When the quadcopter lands tilted, this part under a rotor drive hits the ground first and takes 12 N upward. It also shields the gears. Datum: rotor axis x = y = 0, floor z = 0, arm toward −x; mm.

Above it is the drive's deck, 1.2 thick, underside z = 64, with a 1.9 hole at x = −28.5, y = 0. M1.7 screws go up through this part and the deck at (−18.5, ±10.8). Within 85° of +x a guard's collar covers the deck. Its underside is at z = 62.4 from radius 15.5 to 21.5, farther out struts and a rim hang down to z = 59.7, and it can carry the landing. Two screw heads hang 1.4 below it at (15.6, ±9).

A gear of radius 13.5 turns at z = 59 to 61.6, and its shaft ends at z = 57. A pinion of radius 2.7 turns at x = −15.4, down to z = 58.5. Cooling air blows down through the deck and has to get away. Stay 15 clear of the floor, so that the legs land first. Yearly need: 200,000.

The landing load should go straight up, not through the screws. Each side is a cheek whose claw touches down at x = 9.3, and the cheek's top bears on the guard's collar from about x = 1.5 to 12, right above it. The narrowest strip, beside the cheek's slot, sees at most about 12 / (1.5 × 1.6) = 5 MPa in compression, which ABS carries easily.

The cheeks stand 14.4 mm from the axis at the gear, so it clears by about 0.9 mm. The claws end at z = 21.

A 1 mm floor at z = 40 ties both cheeks to a slanting post at the arm's side. A peg on the post locates the cup in the deck. From the floor's rim, a tapering rib runs down each claw to stiffen it against sideways knocks. The space between floor and deck stays open, and each cheek has a slot, so air escapes.

It is injection moulded. Two slides form the cheeks' outsides, and the room between them widens up and down from the floor for release.

The part in CadQuery (millimetres):

```python
"""Pod cup. An open cup under the pod: two arched cheeks that end in claws, a floor, and a post at the arm's side. Above its claw each cheek bears on the guard's collar."""

import math
import cadquery as cq

THIN = 1.0
DRAFT = 1.0
CLEAR = 1.9
DECK_Z = 64
DECK_T = 1.2
POD_SCREW = (-18.5, 10.8)
CUP_SIDE, CUP_T, CUP_FLOOR, CUP_RIM, CLAW_Z = 14.2, 1.7, 40, 3.5, 21
CUP_PARTING, CLAW_RIB_X, CLAW_RIB = CUP_FLOOR - 0.45, 8.8, (1.2, 4.5)
CUP_POST, CUP_POST_W, CUP_PEG, CUP_LUG = (-28.5, -21), 6.5, 1.8, (4.6, 2)
COLLAR_MID = 62.4


def lean(height, angle=DRAFT):
    return abs(height) * math.tan(math.radians(angle))


def post(d, root, tip, at=(0, 0)):
    """A round boss or core pin from z = root to z = tip, d across."""
    return cq.Workplane("XY", origin=(*at, root)).circle(d / 2).extrude(tip - root)


def pad(xs, ys, root, tip, corner=0, draft=0.6):
    """A drafted rib, pad or window from z = root to z = tip, of the size xs, ys at its tip."""
    more = lean(tip - root, draft)
    outline = cq.Sketch().rect(abs(xs[1] - xs[0]) + 2 * more, abs(ys[1] - ys[0]) + 2 * more)
    if corner:
        outline = outline.vertices().fillet(corner + more).reset()
    plane = cq.Plane(origin=(sum(xs) / 2, sum(ys) / 2, root), xDir=(1, 0, 0), normal=(0, 0, tip - root))
    return cq.Workplane(plane).placeSketch(outline).extrude(abs(tip - root), taper=draft)


def span(size, middle=0):
    return (middle - size / 2, middle + size / 2)


def cup_floor(inset, z):
    """The outline of the cup's floor: a tail at the post, full width between the claws, a round nose."""
    tail, half, nose = CUP_POST[1] + inset, CUP_SIDE + 0.6 - inset, 15.5 - inset
    return (
        cq.Workplane("XY", origin=(0, 0, z))
        .moveTo(7, half)
        .lineTo(-1, half)
        .lineTo(tail, CUP_POST_W / 2 - inset / 2)
        .lineTo(tail, inset / 2 - CUP_POST_W / 2)
        .lineTo(-1, -half)
        .lineTo(7, -half)
        .threePointArc((nose, 0), (7, half))
        .close()
        .val()
    )


def between_cheeks():
    """The room between the cheeks, which widens up and down from the floor."""
    return [pad(span(90), span(2 * (CUP_SIDE + 0.02)), end, CUP_PARTING, draft=0.55) for end in (DECK_Z + 20, CLAW_Z - 20)]


tail, floor_z = POD_SCREW[0] - CUP_LUG[0] / 2, CUP_FLOOR - CUP_RIM

cup = (
    cq.Workplane("XZ", origin=(0, CUP_SIDE, 0))
    .moveTo(tail, DECK_Z - 3.5)
    .lineTo(tail, DECK_Z)
    .lineTo(-1, DECK_Z)
    .lineTo(0.5, COLLAR_MID)
    .lineTo(12, COLLAR_MID)
    .spline([(11, 43), (10, 31), (10.8, CLAW_Z + 1.5)], includeCurrent=True)
    .threePointArc((9.3, CLAW_Z), (7.8, CLAW_Z + 1.5))
    .spline([(4.5, 34), (-1, 46), (-9, 56), (tail, DECK_Z - 3.5)], includeCurrent=True)
    .close()
    .moveTo(5, 51)
    .slot2D(14, 6, 120)
    .extrude(-CUP_T)
)
for room in between_cheeks():
    cup = cup.cut(room)
lug = pad(span(CUP_LUG[0], POD_SCREW[0]), (POD_SCREW[1] - CUP_LUG[0] / 2, CUP_SIDE + 0.5), DECK_Z, DECK_Z - CUP_LUG[1], 0.5)
cup = cup.union(lug).cut(post(CLEAR, DECK_Z - CUP_LUG[1], DECK_Z, POD_SCREW))
cup = cup.mirror("XZ", union=True)

cup = cup.union(cq.Solid.makeLoft([cup_floor(0, CUP_FLOOR), cup_floor(lean(CUP_RIM), floor_z)], True))
cup = cup.cut(cq.Solid.makeLoft([cup_floor(THIN + 0.15, CUP_FLOOR - THIN), cup_floor(THIN, floor_z - 1)], True))

# the rim runs down each claw as a rib
rib = (
    cq.Workplane("YZ")
    .polyline([(CUP_SIDE + 0.6, CLAW_Z), (CUP_SIDE + 0.6, CUP_PARTING), (CUP_SIDE - CLAW_RIB[1], CUP_PARTING)])
    .close()
    .extrude(2 * CLAW_RIB_X)
    .intersect(pad(span(CLAW_RIB[0], CLAW_RIB_X), (0, 2 * CUP_SIDE), CUP_PARTING, CLAW_Z + 1))
)
cup = cup.union(rib).union(rib.mirror("XZ"))

sections = [
    cq.Workplane("XY", origin=(x, 0, z)).ellipse(1.3, CUP_POST_W / 2 - 0.2).val()
    for x, z in zip(CUP_POST, (DECK_Z, CUP_FLOOR - THIN / 2))
]
cup = cup.union(cq.Solid.makeLoft(sections))
cup = cup.union(post(CUP_PEG, DECK_Z - 0.5, DECK_Z + DECK_T, (CUP_POST[0], 0)))

result = cup
```
